At the upper end of a robot's upper arm, a drawn aluminium tube has to be joined to the elbow's housing. The datum is the housing's end face, on the common axis. The housing is Ø158 mm outside with a 144 mm bore 20 mm deep. Ten countersunk M5 screws enter it radially, 9 mm from the face, in steps of 36° except for one that stands 5° off. The tube is Ø120 × 6 mm with a drawn tube's tolerance, and its end stands 38 mm from the face. It has eight M5 threads round it, 14 mm from that end. The joint bends under up to 800 N m, the elbow reducer's peak. Two power cores, a bus cable and a 10 mm hose pass through the middle. Dust and wiping call for IP54; 200 a year.

Tube and housing differ by 38 mm in diameter, so the part is a hollow cone with a spigot at one end and a collar at the other. It is turned from 6061 in two chuckings, and a jig places the radial holes.

The collar takes the tube 50 mm deep with 0.7 mm of play. Adhesive fills this gap and takes up the tube's tolerance while a jig keeps the arm straight. At 800 N m the bond sees 800 / (π × 0.06² × 0.05) = 1.4 MPa. Eight countersunk M5 screws secure it as well.

The spigot is Ø143.94 × 19 mm with a 10 mm wall for ten M5 threads. One of them stands off its step, so the arm fits one way only. An O-ring groove beside the shoulder seals the joint. The threaded holes in spigot and tube go right through the wall, so all 18 screws are set with thread locker, which seals their threads. The spigot's ten lie behind the O-ring, and water that passed their heads could creep along the spigot's play into the housing, so these heads are also bedded in sealant. Inside, the bore widens from 108 to 124 mm, which saves weight and leaves the lines free.

The part in CadQuery (millimetres):

```python
"""Upper arm head, drawn upside down: z = 0 is the housing's end face, and z rises toward the tube."""

import math
import cadquery as cq

CLEAR = {3: 3.4, 4: 4.5, 5: 5.5, 6: 6.6, 8: 9, 10: 11, 12: 13.5, 16: 17.5}
SUNK_HEAD, SUNK_BELOW = 2.24, 0.4  # ISO 10642 head over its thread; how far it lies under a round face
SLIP = 0.06
LEAD_IN = 0.5
EDGE_BREAK = 0.3  # chamfer on the edge of the collar's band
GROOVE_W = 2
GROOVE_BACK = 1.5
GLAND_H = 1.2


class SOCKET_M:
    d = 158
    bore = 144
    deep = 19
    wall = 10
    count = 10
    screw = (5, 16)
    back = 9


KEYED = 5  # one screw of each socket stands so many degrees off its step, so that a link fits one way only


class UPPER:
    d = 120
    wall = 6
    collar = 132
    deep = 50
    count = 8
    screw = (5, 12)
    back = 36


ROOT_H = 88
FLARE_H = 47
TUBE_BOND = 0.7


def polar(r, angle):
    return r * math.cos(math.radians(angle)), r * math.sin(math.radians(angle))


def circle(pcd, count, start=0):
    return [polar(pcd / 2, start + k * 360 / count) for k in range(count)]


def radial(d, z, count, keyed=0):
    """Places round a cylinder, half a step off the x axis, each with its z pointing outward; the first is moved on by keyed."""
    points = [polar(d / 2, 180 / count + keyed)] + circle(d, count, 180 / count)[1:]
    return [cq.Location(cq.Plane(origin=(x, y, z), xDir=(0, 0, 1), normal=(x, y, 0))) for x, y in points]


def turned(*corners):
    """Round piece from the corners of its half section, (diameter, z) or (diameter, z, chamfer)."""
    spots, points = [cq.Vector(c[0] / 2, c[1]) for c in corners], []
    for k, (spot, corner) in enumerate(zip(spots, corners)):
        sides = (spots[k - 1], spots[(k + 1) % len(spots)])
        points += [spot + (side - spot).normalized() * corner[2] for side in sides] if len(corner) > 2 else [spot]
    return cq.Workplane("XZ").polyline(points).close().revolve(360, (0, 0, 0), (0, 1, 0))


def ring(bore, d, z0, z1):
    return turned((bore, z0), (d, z0), (d, z1), (bore, z1))


def sunk_hole(m, depth):
    """Seat of an ISO 10642 screw in a round wall, going down from z = 0."""
    d = SUNK_HEAD * m + 2 * SUNK_BELOW
    return turned((0, 0.3), (d + 0.6, 0.3), (CLEAR[m], (CLEAR[m] - d) / 2), (CLEAR[m], -depth), (0, -depth))


def placed(tool, places):
    return cq.Workplane("XY").pushPoints(places).eachpoint(lambda place: tool.val().moved(place))


def spigot(s, z):
    return [(s.bore - SLIP, z), (s.bore - SLIP, z - s.deep, 1), (s.bore - 2 * s.wall, z - s.deep, LEAD_IN)]


def groove(s, z):
    """For the O-ring of a spigot whose shoulder is at z: it enters last, and never passes the screws' holes."""
    return ring(s.bore - 2 * GLAND_H, s.bore, z - GROOVE_BACK - GROOVE_W, z - GROOVE_BACK)


def collar(tube, end, groove):
    """Corners of a collar that takes a link tube from above: a band, a shallow step, the mouth and the tube's seat."""
    return [
        (tube.collar, groove, EDGE_BREAK),
        (tube.collar - 1.6, groove),
        (tube.collar - 1.6, end, 1),
        (tube.d + TUBE_BOND, end, LEAD_IN),
        (tube.d + TUBE_BOND, end - tube.deep),
    ]


s = SOCKET_M
tube = UPPER
end = ROOT_H
bore = tube.d - 2 * tube.wall
room = s.bore - 2 * s.wall

outside = [(s.d, 0, LEAD_IN), (s.d, 4), (tube.collar, FLARE_H - 2)]
inside = [(bore, end - tube.deep), (bore, end - tube.deep - 5), (room, 6)]

socket_hole = cq.Workplane("XY").circle(s.screw[0] / 2).extrude(s.wall + 1, both=True)
collar_hole = sunk_hole(tube.screw[0], (tube.collar - tube.d) / 2 + 2)

result = (
    turned(*spigot(s, 0)[::-1], *outside, *collar(tube, end, end - tube.back + 12), *inside)
    .cut(groove(s, 0))
    .cut(placed(socket_hole, radial(s.bore, -s.back, s.count, KEYED)))
    .cut(placed(collar_hole, radial(tube.collar, end - tube.back, tube.count)))
)
```
